Air and dirt leave a floating brush unit through a flue and enter the robot's fixed chassis above it. Seal that gap without holding the unit off the floor.

Datum: centre of the flue's top face. The flue is 60 × 16 mm inside and 63.6 × 19.6 mm outside, with the long side across the robot. The chassis face is 10 mm higher, with a hole of 58 × 14 mm on the same centre.

The unit turns about an axis 23 mm behind the datum and 21 mm below it: 6.5° up and 1.5° down. At the top of that swing the flue has risen 2.5 mm and moved 2.5 mm back. A chassis wall stands 13.6 mm behind the datum. The unit rests on the floor with under 3 N. Suction can reach 5,500 Pa. Grit and hair pass through. 100,000 a year.

With under 3 N holding the brush down, the seal has to be soft. A straight sleeve would have to buckle to shorten; one outward fold simply closes. I make it 10.4 mm tall, so it presses 0.4 mm against the chassis while the unit rides on the floor. It is glued to the flue and only touches the chassis, so the unit can be taken out.

The fold's walls are about 0.85 mm thick and its ends 1.2 mm. At its widest it measures 69 × 25 mm, which leaves 1 mm to the wall behind; at full lift its middle goes back at least half of the flue's 2.5 mm and bulges about 1 mm more as it closes, so it presses over 1 mm into that wall and has to give. The inside stands 0.6 mm back from the flue's bore, so at the lower end no edge faces the hair. At the upper end the foot of the chassis's collar, described below, stands 1.6 mm inside the lip, and can catch some.

With the chassis's plain hole, the lip does not hold at full suction. At 5,500 Pa the air pushes each long side inward with 60 × 10.4 × 0.0055 = 3.4 N, and half of that, 1.7 N, comes on the free lip. The squeeze of 0.4 mm presses the whole lip up with roughly 2 N at most, under 1 N on each long side, so friction lets it slide in. Before this is made, the chassis needs a collar round its hole for the lip to bear on, and I ask its designer for one: 2 mm deep, 60.4 × 16.4 mm outside, with corners of 3.2 mm radius and a chamfer of 0.8 mm round the outside of its foot. The lip is 61.2 × 17.2 mm inside, and so clears the collar by 0.4 mm all round. The unit can stand 1.2 mm to either side in its pivots as it is fitted; at the chamfered foot the lip has 0.4 + 0.8 = 1.2 mm of room, and finds its way on if the unit is lifted in level. Swung up about its pivots, the unit would bring the rear lip up inside the collar. At full lift the flue's front edge rises 3.6 mm, which leaves 10 - 2 - 3.6 = 4.4 mm below the collar.

EPDM stands damp and constant flexing. The piece is pressed in a two-part mould and stripped off its core, which the thin fold allows.

The seal has one more weakness. At the lowest swing the front edge sinks 0.8 mm and opens a gap of about 0.4 mm. The lip still has about 2 - 0.8 - 0.4 = 0.8 mm of the collar's straight side to bear on there.

The part in CadQuery (millimetres):

```python
"""Flue bellows. One thin fold, which lets the roller float."""

import cadquery as cq

CHIMNEY, CHIMNEY_TOP, ROLLER_ROOF = (-15.0, 45.0, -99.0, -83.0), 40.0, 50.0
BELLOWS = ROLLER_ROOF - CHIMNEY_TOP + 0.4  # pressed against the chassis while the roller rides on the floor

x0, x1, y0, y1 = CHIMNEY
top = BELLOWS


def plan(inset=0.0):
    """The chimney's rounded rectangle about its centre, drawn in by inset."""
    return cq.Sketch().rect(x1 - x0 - 2 * inset, y1 - y0 - 2 * inset).vertices().fillet(3 - inset)


def lofted(sketch, *levels):
    """The sketch carried through levels (height, inset)."""
    sections = [sketch(inset).moved(cq.Location(cq.Vector(0, 0, z))) for z, inset in levels]
    return cq.Workplane("XY").placeSketch(*sections).loft(ruled=True)


bellows = lofted(plan, (0, -1.8), (1, -1.8), (top / 2, -4.6), (top - 1, -1.8), (top, -1.8))
bellows = bellows.cut(
    lofted(plan, (0, -0.6), (1.2, -0.8), (top / 2, -3.6), (top - 1.2, -0.8), (top, -0.6))
)  # the upper lip clears the chassis's collar by 0.4 all round

result = bellows
```
